A floor-cleaning robot carries its battery low between two frame rails; the same floor holds the post from which the squeegee trails. 300 a year.

Datum: the post's axis at the top face; "ahead" is toward the robot's front.

- Rails: inner faces 370 mm apart; welded to them.
- Battery: 14 kg, 340 × 175 mm, centred 106 ahead. It slides in from behind, over post and pins, so these and their welds may not stand above the top face.
- A cross member, 4.76 thick, stands on the top face, its front 199 ahead, and is welded on.
- Post spigot: 18 mm, welded, backed by an 80 × 64 mm doubler underneath.
- Two 16 mm stop pins, 103.9 either side and 15.6 ahead, welded.
- Two M5 strap screws from above, 145 either side and 3.5 behind.
- Gearmotors lie 6 mm below the top face.
- A snagged squeegee pushes the post with 600 N at 150 mm below the top face. A stop pin takes up to 2.5 kN sideways, 18.5 mm below the top face.
- Wet surroundings.

The battery hardly loads this plate: 137 N over 370 mm gives 6.3 N m, about 7 MPa in the section I choose. The post sets the thickness, with 600 × 0.15 = 90 N m, and the gearmotors limit it to under 6 mm. I take 4.76 mm S235, which leaves 1.2 mm above the motors. No weld fillet fits in there, so over the motors the seams along the rails are laid on top. How far the plate gives round the post is to be tested.

It stays flat, 370 × 244 mm, so it is only laser-cut, then welded and powder-coated with the chassis. The front edge runs 6 mm past the cross member, a ledge for the weld fillet. The rear edge lies 39 mm behind the post, past the strap screws. Post and pins get holes 0.3 mm over their size and pass right through, so that they are held over the full thickness. The post's weld is ground flush with the top face, and each pin gets a 4 mm fillet all round underneath. A pin's load acts 16 mm below the plate's middle and bends it with 2500 × 0.016 = 40 N m. At the fillet's edge, 12 mm from the pin's axis, that makes about 40,000 / (12 × 4.76²) = 147 MPa, under the 235 MPa of S235. The strap screws get 6.4 mm holes for M5 clinch nuts, pressed in from below.

The part in CadQuery (millimetres):

```python
"""Battery tray. The origin is on the floor under the robot, whose front is toward -y and left side at +x; the brief's datum lies at (0, 223, 150)."""

import math
import cadquery as cq

SIDES = (1, -1)  # left, right
HEAVY = 4.76
CLINCH = {3: (4.2, 6.3, 1.5), 4: (5.4, 7.9, 2), 5: (6.4, 8.7, 2), 6: (8.7, 11, 4)}  # self-clinching nuts: hole, body, height
Z = cq.Vector(0, 0, 1)
RAIL_X = 185
ARCH_Z = 150
MID_Y = 24
TRAY_END_Y = 262
SWING_Y = 223
SWING = 30
SWING_SPIGOT = 18
STOP_ARM_EDGE = ((50, -15), (94, 55))
STOP_PIN = (16, 24)
BUFFER = (24, 14)
TRAY_UNDER = ARCH_Z - HEAVY
BATTERY = (340, 175, 126)
BATTERY_Y = 117
STRAP_X = 145

STOP_ARM_WAY = (cq.Vector(*STOP_ARM_EDGE[1]) - cq.Vector(*STOP_ARM_EDGE[0])).normalized()
STOP_TOUCH = cq.Vector(*STOP_ARM_EDGE[1]) + (STOP_ARM_WAY.cross(Z) - STOP_ARM_WAY) * (BUFFER[0] / 2)  # the stop pin's axis, seen from the squeegee's arm that meets the pin's rubber sleeve
TURN = math.radians(SWING)
SWING_STOPS = [
    (
        s * (STOP_TOUCH.x * math.cos(TURN) + STOP_TOUCH.y * math.sin(TURN)),
        SWING_Y - STOP_TOUCH.x * math.sin(TURN) + STOP_TOUCH.y * math.cos(TURN),
    )
    for s in SIDES
]
STRAP_SCREWS = [(s * STRAP_X, BATTERY_Y + BATTERY[1] / 2 + 22) for s in SIDES]

tray = (
    cq.Workplane("XY", origin=(0, 0, TRAY_UNDER))
    .center(0, (MID_Y - 6 + TRAY_END_Y) / 2)
    .rect(2 * RAIL_X, TRAY_END_Y - (MID_Y - 6))
    .extrude(HEAVY)
    .faces(">Z")
    .workplane(origin=(0, 0, ARCH_Z))
    .pushPoints([(0, SWING_Y)])
    .hole(SWING_SPIGOT + 0.3)
    .pushPoints(SWING_STOPS)
    .hole(STOP_PIN[0] + 0.3)
    .pushPoints(STRAP_SCREWS)
    .hole(CLINCH[5][0])
)

result = tray
```
